A camera head's tilt gear is split so that springs can take the play out of its mesh. This is the loose half; 40 a year.

Datum: gear axis, with z = 0 on the face of the spindle flange, 98 mm across, that closes this side.

- Fixed half: 90 teeth, module 2, 20°, from z = 6 to 12, with a tooth centred at 0°. Its 92 mm hub reaches down to z = 0 and carries the loose half.
- Pinion: 20 teeth, 110 mm away, across both halves.
- Four springs, 8 mm across, 20 mm long free and 15 mm fitted, 74 N each. They lie tangentially at radius 68, at 0, 90, 180 and 270°, half sunk in 12 x 20 x 4.2 mm pockets in the fixed half. Those pockets are centred 2.5 mm to one side of the springs' middles: anticlockwise, seen from the fixed half's side.
- The mesh must stay closed up to 20 N m.
- For assembly, the halves must be locked with springs wound, by a screw through the fixed half's 6.6 mm hole at radius 68, 45°.

The loose half must match its partner's teeth and turn a little on the hub. So it has 90 teeth of module 2, a 92.1 mm bore, and a width of 5.9 mm in the 6 mm space between fixed half and flange. That leaves it free to turn but held endwise.

Its four pockets repeat the partner's 12 x 20 x 4.2 mm, but sit 2.5 mm to the other side. Each spring then bears on one end wall of either half and is held at 15 mm. Together they give 4 × 74 × 0.068 = 20 N m, as asked.

Only 1.7 mm of floor is left under the pockets, and the teeth are narrow, so the gear is 42CrMo4. The blank is turned, the pockets are milled with 2 mm corners, and it is hobbed and drilled in a jig that ties teeth to holes. An M6 thread at 45° takes the set-up screw.

The model, in FreeCAD:

```python
"""Tilt scissor gear."""

import math
import FreeCAD as App
import Part
from FreeCAD import Vector

UP = Vector(0, 0, 1)


def polar(radius, angle):
    return Vector(radius * math.cos(math.radians(angle)), radius * math.sin(math.radians(angle)), 0)


MODULE, BACKLASH = 2, 0.1
TILT_TEETH = 90
SPLIT_T = 6
SPLIT_PLAY = 0.1
TILT_SPLIT = (92, 68)
SPRING, SPRING_POCKET, POCKET_CORNER = dict(wire=1.25, outer=8, active_coils=5.5, free_length=20, fitted_length=15), (20, 12, 4.2), 2  # 74 N each: 20 N m from the four
TILT_SETUP = polar(TILT_SPLIT[1], 45)


def turn_profile(profile):
    """A solid turned about z from its (r, z) corners."""
    points = [Vector(r, 0, z) for r, z in profile]
    return Part.Face(Part.makePolygon(points + points[:1])).revolve(Vector(0, 0, 0), UP, 360)


def tap(size, point, depth):
    """A thread right through."""
    return Part.makeCylinder(size / 2, depth, point)


def teeth(count):
    """The outline of a 20 degree involute spur gear with a tooth on +x."""
    pitch = MODULE * count / 2
    base, root, tip = pitch * math.cos(math.radians(20)), pitch - 1.25 * MODULE, pitch + MODULE

    def involute(r):
        return math.tan(math.acos(base / r)) - math.acos(base / r)

    def half(r):
        return math.degrees((math.pi * MODULE / 2 - BACKLASH) / (2 * pitch) + involute(pitch) - involute(r))

    def at(r, side, tooth):
        return polar(r, tooth * 360 / count + side * half(r))

    edges = []
    for k in range(count):
        edges += [
            Part.Arc(at(root, -1, k), at(pitch, -1, k), at(tip, -1, k)).toShape(),
            Part.Arc(at(tip, -1, k), at(tip, 0, k), at(tip, 1, k)).toShape(),
            Part.Arc(at(tip, 1, k), at(pitch, 1, k), at(root, 1, k)).toShape(),
            Part.LineSegment(at(root, 1, k), at(root, -1, k + 1)).toShape(),
        ]
    return Part.Face(Part.Wire(edges))


def cut_teeth(count, bore, width):
    gear = teeth(count).extrude(UP * width)
    return gear.cut(turn_profile([(0, 0), (bore / 2 + 0.5, 0), (bore / 2, 0.5), (bore / 2, width - 0.5), (bore / 2 + 0.5, width), (0, width)]))


def spring_pockets(split, side, top):
    """The pockets of the fixed half (1) and of the loose half (-1) are staggered, so that each spring has one end on either half."""
    length, width, depth = SPRING_POCKET
    shift = side * (length - SPRING["fitted_length"]) / 2
    pocket = Part.makeBox(width, length, depth, Vector(split[1] - width / 2, shift - length / 2, top - depth))
    upright = [e for e in pocket.Edges if e.BoundBox.ZLength > depth / 2]
    pocket = pocket.makeFillet(POCKET_CORNER, upright)
    return [pocket.rotated(Vector(0, 0, 0), UP, a) for a in range(0, 360, 90)]


def loose_half(count, split):
    """Its springs turn it against the back flanks of the pinion's teeth, which takes the play out of the mesh."""
    width = SPLIT_T - SPLIT_PLAY
    return cut_teeth(count, split[0] + SPLIT_PLAY, width).cut(spring_pockets(split, -1, width))


def make_tilt_scissor_gear():
    gear = loose_half(TILT_TEETH, TILT_SPLIT)
    return gear.cut(tap(6, TILT_SETUP, SPLIT_T))


result = make_tilt_scissor_gear()
Part.show(result)
```
